One of 24 equal segments in the commutator of a 230 V drill motor. Axial positions are from the segment ring's front end, radii from the axis.

- Brushes run on a 24.6 mm diameter track, from 4.5 to 13.5 mm. The track is skimmed true after assembly.
- A 0.355 mm enamelled wire is looped on at the front end and welded there.
- Two reinforcing rings hold the segments in: 9.7 mm inside radius, 10.7 mm outside, 2 mm wide, centred at 2.5 and 12.5 mm.
- Phenolic is moulded round the inner part of the segments.
- About 19 V lies between neighbours, in carbon dust.
- Speed: 28,000 rpm. A segment that lifts makes the brushes bounce.
- 2.4 million a year.

Copper carries the current and welds to the wire. Each bar is blanked in profile from 1.2 mm strip, so the anchor, its notches for the rings and a straight tang for the hook are shaped in one cut. The head is then coined wider, and the tang is bent into a hook after moulding.

The head is 1.6 mm thick and 15 mm long, with 0.1 mm extra on the track for skimming. Its sides taper to leave parallel gaps of 0.55 mm.

Below it an anchor 1.2 mm wide goes 2 mm into the phenolic, with a 1 mm toe under each ring. The bar weighs about 0.8 g and pulls 78 N at full speed, 39 N a toe. With the ring bearing at mid-toe and no help from the phenolic, the toe would bend at about 195 MPa. That is near yield for half-hard copper, so a spin test must prove it.

The hook stands 1.2 mm above the track and ends at 2.5 mm, clear of the brushes.

CAD program (CadQuery, mm):

```python
"""Commutator bar. A bar with its track skimmed and its hook closed on the wire.

The segment ring's front end is at z = 66, and z grows towards its rear end.
"""

from math import radians, tan
import cadquery as cq

TAIL = 95
EDGE = 0.1
BARS, COMM_D, COMM_START, COMM_END = 24, 24.6, 66, 81
BAR_GAP = 0.55
HEAD_T, ANCHOR_W, TOE_T = 1.6, 1.2, 1  # under its head a bar has an anchor, with a toe under each ring
HOOK_H, HOOK_R, HOOK_START, HOOK_END = 1.2, 1, 64.5, 68.5
RING_W, RING_T, RING_INSET = 2, 1, 1.5
RING_D = COMM_D - 2 * HEAD_T
BAR_FLOOR, TOE_R = RING_D / 2, RING_D / 2 - RING_T
WIRE = 0.355
EYE_R, EYE_Z = (COMM_D + WIRE) / 2, COMM_START - 0.3


def bar_without_hook(top=COMM_D / 2):
    """The wedge of a bar's head on its anchor."""
    flank = [(0, ANCHOR_W / 2), (BAR_FLOOR - RING_T / 2, ANCHOR_W / 2),
             *[(r, r * tan(radians(180 / BARS)) - BAR_GAP / 2) for r in (BAR_FLOOR - EDGE, top + 1)]]
    low, high = COMM_START + RING_INSET, COMM_END - RING_INSET
    profile = [
        (top, COMM_START), (top, COMM_END), (BAR_FLOOR, COMM_END),
        (BAR_FLOOR, high - RING_W), (TOE_R, high - RING_W), (TOE_R, high),
        (TOE_R - TOE_T, high), (TOE_R - TOE_T, low),
        (TOE_R, low), (TOE_R, low + RING_W), (BAR_FLOOR, low + RING_W),
        (BAR_FLOOR, COMM_START),
    ]
    wedge = (
        cq.Workplane("XY")
        .polyline([(r, -w) for r, w in flank] + flank[::-1])
        .close()
        .extrude(TAIL)
    )
    return (
        cq.Workplane("YZ")
        .polyline(profile)
        .close()
        .revolve(360, (0, 0, 0), (0, 1, 0))
        .intersect(wedge)
    )


top, body = COMM_D / 2, bar_without_hook()
eye = cq.Workplane("XZ").center(EYE_R, EYE_Z).circle(WIRE / 2).extrude(ANCHOR_W, both=True)
hook = (
    cq.Workplane("XZ")
    .polyline([(top - HOOK_H, HOOK_START), (top + HOOK_H, HOOK_START), (top + HOOK_H, HOOK_END - HOOK_H),
               (top + HOOK_H / 2, HOOK_END), (top - HOOK_H, HOOK_END)])
    .close()
    .extrude(ANCHOR_W / 2, both=True)
    .edges("|Y").edges("<Z")
    .fillet(HOOK_R)
    .cut(eye)
)

result = body.union(hook)
```
